One half of a hollow barrel that carries a camera head and turns by hand on a dash camera's housing; a second half closes it along the axis, held by two 1.7 x 6 mm thread-forming screws. Positions are in mm from the barrel's middle, x outward along its axis, z where the camera looks.

The housing's flank, x -20.5 to -19, has a bore of 6.2 radius; a second bearing, 4.8 radius, is at x -33.4. A 10 x 1.5 O-ring at x -23.9 is pressed by a saddle of 6.2 radius. Ribs inside the flank end the turn, touching at levers of 9 to 13 mm under 1.5 N·m. The head, 24.8 x 17, rocks 16° each way at z 6.5 on 4 mm trunnions that reach y 11.6, each with a 4 x 1.5 O-ring. Two camera leads, 1.1 mm thick, must pass to the housing, and a 26.6 x 0.5 disc covers the outer end. 100,000 a year.

With a split along the axis, one of the head's trunnions slips endwise into each half, and the neck's outside can be moulded without slides. The piece is ABS with 1.5 mm walls. The closed barrel is 30.4 mm across and 37.4 mm long, and the neck adds 15.9 mm. Only the disc's recess, which has no draft, needs a slide.

- **Neck:** journals of 6.1 and 4.7 mm radius run with 0.1 mm clearance. The ring's groove has a 5 mm root radius. The bore is 6.4 mm, for the leads.
- **Flange and lug:** the flange, 8.4 mm in radius, overlaps the flank's bore by 2.2 mm, so the barrel can't be pulled out. The lug on it is 11 mm wide. At the stop it takes 1.5 N·m / 11.1 mm = 135 N on about 4.1 x 1.7 mm, or 19 MPa.
- **Head:** a 6.5 mm socket squeezes the trunnion's ring by a sixth. Ribs stop the swing at 16°.
- **Closing:** two bosses with 0.8 mm spigots locate the other half and take its screws.

The part in CadQuery (millimetres):

```python
"""Barrel base."""

from math import radians, tan
import cadquery as cq

WALL = 1.5
FINE_DRAFT = 0.6
PLAY = 0.2
PILOT_D = 1.25
BOSS_D = 3.8
WIDTH = 60
RIB = 1
BARREL_R, BARREL_L, BARREL_GAP, BARREL_EDGE = 15.2, 37.4, 0.3, 1.6
BARREL_X = WIDTH / 2 + BARREL_GAP + BARREL_L / 2
DISC_D, DISC_T = 26.6, 0.5
OPENING, OPENING_R, SHUT_OFF = (29.4, 17.4), 4, 3
NECK_R = 6.1
NECK_BORE = 3.2
JOURNAL_R = 4.7
JOURNAL_X = 15.6
JOURNAL_T = 1.2
FLANGE_R, FLANGE_T, LUG_R, LUG_W = 8.4, 2, 13.2, 11
FLANGE_X = WIDTH / 2 - WALL - PLAY - BARREL_X
NECK_RING, GROOVE_W = (10, 1.5), 1.8  # O-ring: the housing's saddle squeezes it by 0.2 mm, so that it presses the neck into its bearings
SADDLE_X = 25.1
BARREL_SCREWS, SPIGOT = [(s * 11, -8.6) for s in (-1, 1)], 0.8
PIVOT_Z, TRUNNION_D, TRUNNION_L, SWIVEL, STOP_H = 6.5, 4, 3.1, 16, 8
SOCKET_D = 6.5
SOCKET_L = 1.6
HEAD = (24.8, 17)
SKIRT = 3


def post(d, tip, root, draft=FINE_DRAFT):
    """A drafted boss or core pin on the y axis, d across at its tip."""
    length = abs(root - tip)
    cone = cq.Solid.makeCone(d / 2, d / 2 + length * tan(radians(draft)), length, cq.Vector(0, tip, 0), cq.Vector(0, root - tip, 0))
    return cq.Workplane(obj=cone)


def rib(x, z, w, d, tip, root, draft=FINE_DRAFT):
    """A drafted rib along y, w x d at its tip."""
    length = abs(root - tip)
    grow = 2 * length * tan(radians(draft))
    plane = cq.Plane(origin=(x, root, z), xDir=(1, 0, 0), normal=(0, tip - root, 0))
    return cq.Workplane(plane).rect(w + grow, d + grow).extrude(length, taper=draft)


def barrel(r):
    """A cylinder as long as the barrel, on the x axis."""
    return cq.Workplane("ZY").cylinder(BARREL_L, r)


def barrel_inside(inset=WALL / 2):
    """The hollow of the +y half, so far under its skin, with the neck's bore and the opening for the head."""
    w, h = OPENING[0] / 2, OPENING[1] / 2
    top = w - h * tan(radians(SHUT_OFF))
    opening = (
        cq.Workplane("XY", origin=(0, 0, PIVOT_Z))
        .polyline([(-w, 0), (w, 0), (top, h), (-top, h)])
        .close()
        .extrude(WIDTH)
        .edges("|Z and >Y")
        .fillet(OPENING_R)
    )
    return (
        barrel(BARREL_R - inset)
        .intersect(rib(-DISC_T / 2, 0, BARREL_L - DISC_T - 2 * inset - 0.2, 3 * BARREL_R, BARREL_R, 0))
        .union(cq.Workplane("ZY").circle(NECK_BORE).extrude(WIDTH))
        .union(opening)
    )


def barrel_half():
    """What both halves have, on the +y side."""
    end, side = BARREL_L / 2, OPENING[1] / 2
    flange, groove = FLANGE_X, SADDLE_X - BARREL_X
    pivot = (0, 0, PIVOT_Z)

    # socket for the head's trunnion
    inside = post(SOCKET_D + 2, side, BARREL_R).translate(pivot)
    inside = inside.cut(post(SOCKET_D, side + 0.4, side - 0.1, 30).translate(pivot))  # lead-in for the ring
    for s in (-1, 1):  # ribs that end the head's swing
        stop = rib(s * 7.5, -SKIRT - STOP_H / 2, RIB, STOP_H, side - WALL, BARREL_R)
        inside = inside.union(stop.rotate((0, 0, 0), (0, 1, 0), s * SWIVEL).translate(pivot))
    inside = inside.union(rib(0, PIVOT_Z - SKIRT - 0.3 - STOP_H / 2, RIB, STOP_H, side - WALL, BARREL_R))  # a knock on the head lands here
    inside = inside.intersect(barrel(BARREL_R - WALL / 2))

    half = (
        barrel(BARREL_R)
        .faces(">X")
        .edges()
        .fillet(BARREL_EDGE)
        .intersect(rib(end, 0, 2 * BARREL_L - 0.3, 3 * BARREL_R, BARREL_R, 0))
        .cut(cq.Workplane("ZY", origin=(end, 0, 0)).circle(DISC_D / 2 + 0.15).extrude(DISC_T))
    )

    # neck: inner journal, a ramp up to the ring's groove, the flange, outer journal and thrust shoulder
    a, b, c, root = groove - GROOVE_W / 2, groove + GROOVE_W / 2, flange - FLANGE_T, NECK_RING[0] / 2
    tip, shoulder = JOURNAL_X - JOURNAL_T - BARREL_X, -end - PLAY
    neck = (
        cq.Workplane("XZ")
        .polyline([
            (tip, 0), (tip, NECK_BORE), (tip + 0.2, JOURNAL_R), (a - 2.4, JOURNAL_R), (a - 1, NECK_R), (a - 0.1, NECK_R), (a, root), (b, root), (b + 0.1, NECK_R),
            (c - 0.1, NECK_R), (c, FLANGE_R), (flange - 0.1, FLANGE_R), (flange, NECK_R), (shoulder, NECK_R), (shoulder + 0.1, FLANGE_R), (1 - end, FLANGE_R), (1 - end, 0),
        ])
        .close()
        .revolve(180, (0, 0, 0), (-1, 0, 0))
    )
    return (
        half.union(neck)
        .cut(barrel_inside(WALL))
        .union(inside)
        .cut(post(SOCKET_D, side + SOCKET_L, side - 1).translate(pivot))
        .cut(post(TRUNNION_D + PLAY, HEAD[1] / 2 + TRUNNION_L + 0.1, side).translate(pivot))
    )


def barrel_bosses(d, tip):
    bosses = cq.Workplane("XY")
    for x, z in BARREL_SCREWS:
        bosses = bosses.add(
            post(d, tip, BARREL_R)
            .translate((x, 0, z))
            .union(rib(x, (z - BARREL_R) / 2, WALL, BARREL_R + z, 0, BARREL_R))
            .intersect(barrel(BARREL_R - WALL / 2))
        )
    return bosses


base = barrel_half().union(barrel_bosses(BOSS_D, -SPIGOT))
base = base.union(rib(FLANGE_X - FLANGE_T / 2 - 0.05, 0, FLANGE_T - 0.3, LUG_W, LUG_R, NECK_R - 1))  # stop lug
for x, z in BARREL_SCREWS:
    base = base.cut(post(PILOT_D - 0.1, 10.2, -SPIGOT).translate((x, 0, z)))  # cored down to the wall

result = base
```
